A hollow spindle runs through a welded steel arm and is clamped endwise in use. This part holds the spindle's outer ball bearing.

Positions are from the arm wall's outer face, going outward:
- The wall is 6 mm thick, with a 100 mm bore on the spindle's axis and six M6 threads on a 112 mm circle.
- The bearing is 50 x 80 x 16 mm and sits from 13 to 29 mm.
- A shim, nominally 1 mm and chosen between 0.5 and 2, goes between wall and part to set the spindle's end play.
- The spindle is up to 62 mm across on the arm's side of the bearing.
- A cover leaves 35 mm of room.
- The clamp pushes the bearing outward with 3.9 kN. The radial load reaches 3.5 kN.

The arm is closed, but damp. Yearly need: 160.

The thrust points away from the arm, so the bearing needs its shoulder on the outside. I close that end with a lip of 72 mm bore and 3 mm thickness, which covers 4 mm of the outer ring. Sheared at 80 mm, it carries 3.9 kN at about 5 MPa. The bearing goes in from the arm's side, through a relief of 83 mm, into a press seat of 79.98.

The thrust leaves through six M6 screws at 650 N each, in a flange 124 across and 8 thick. A pilot of 99.97 by 5 mm centres the housing in the wall's bore, and still reaches in by 3 mm with the thickest shim.

Outside the seat the body is 92 across. That leaves a wall of 6 mm, and room for the screws' heads. It ends 32 mm from the wall with the nominal shim, under the cover.

Hollow bar in S235 takes up to a third less metal than solid bar, though about two thirds of it still goes to chips. Pilot, flange and seat are turned in one chucking, so they run true, and the part is blackened.

CAD program (build123d, mm):

```python
"""Bearing housing. z points outward along the spindle; z = 0 is the pilot's inner end, 4 mm inside the wall's outer face with the nominal shim.
BEARER_X and OUTER_X are the inner faces of wall and bearing, measured from the vehicle's middle."""

from collections import namedtuple
from build123d import *

FIT = 0.03
CLEAR = {3: 3.4, 4: 4.5, 5: 5.5, 6: 6.6, 8: 9, 10: 11, 12: 13.5}  # ISO 273 medium
BEARER_X = 357
BEARER_T = 6
SHIM_T = 1
BEARING_OD = 80
BEARING_W = 16
OUTER_X = 376
BEARING_SEAT = BEARING_OD - 0.02
THIN_OD = 100
HOUSING_FLANGE, HOUSING_D, HOUSING_PCD, HOUSING_T = 124, 92, 112, 8
DOWN = (Align.CENTER, Align.CENTER, Align.MAX)
Round = namedtuple("Round", "outside bore grooves", defaults=((), ()))  # (diameter, z) along z; grooves: (diameter, z, width)


def polar(radius, degrees):
    return Vector(radius, 0).rotate(Axis.Z, degrees)


def around(diameter, count, start=0):
    return [Pos(polar(diameter / 2, start + 360 * k / count)) for k in range(count)]


def lands(*steps, edge=0.5, bore=False):
    """A turned profile from (diameter, length) or (diameter, length, chamfer); each corner that stands out is chamfered."""
    points, z, way = [], 0, 1 if bore else -1
    for k, (d, length, *own) in enumerate(steps):
        c = own[0] if own else edge
        first, last = (d > 0 and c > 0 and (not 0 <= n < len(steps) or (steps[n][0] - d) * way > 2 * c) for n in (k - 1, k + 1))
        points += [(d + 2 * c * way, z), (d, z + c)] if first else [(d, z)]
        z += length
        points += [(d, z - c), (d + 2 * c * way, z)] if last else [(d, z)]
    return points


def turned(shape):
    """Revolves a Round about z, and cuts its grooves."""
    inside = shape.bore or [(0, shape.outside[0][1]), (0, shape.outside[-1][1])]
    revolve(Face(Wire.make_polygon([(d / 2, 0, z) for d, z in (*shape.outside, *inside[::-1])])), Axis.Z)
    for d, z, width in shape.grooves:
        top = max(a[0] for a, b in zip(shape.outside, shape.outside[1:]) if a[1] < z + width / 2 <= b[1])
        wall_d = max((a[0] for a, b in zip(inside, inside[1:]) if a[1] < z + width / 2 <= b[1]), default=0)
        other = wall_d - 1 if d - wall_d < top - d else top + 1
        revolve(Face(Wire.make_polygon([(d / 2, 0, z), (other / 2, 0, z), (other / 2, 0, z + width), (d / 2, 0, z + width)])), Axis.Z, mode=Mode.SUBTRACT)


def drill(d, places, depth):
    """Holes that go in along -z of each place."""
    with Locations(*places):
        Cylinder(d / 2, depth, align=DOWN, mode=Mode.SUBTRACT)


HOUSING_SCREWS = around(HOUSING_PCD, 6)
HOUSING_X = BEARER_X + SHIM_T + 1
HOUSING_L = OUTER_X + BEARING_W + 3 - HOUSING_X
HOUSING = Round(lands((THIN_OD - FIT, BEARER_T - 1), (HOUSING_FLANGE, HOUSING_T), (HOUSING_D, HOUSING_L - BEARER_T + 1 - HOUSING_T)),
                lands((BEARING_OD + 3, OUTER_X - HOUSING_X - 1), (BEARING_SEAT, BEARING_W + 1), (72, 3), bore=True))

with BuildPart() as housing:
    turned(HOUSING)
    drill(CLEAR[6], [Pos(0, 0, BEARER_T - 1 + HOUSING_T) * p for p in HOUSING_SCREWS], HOUSING_T)

result = housing.part
```
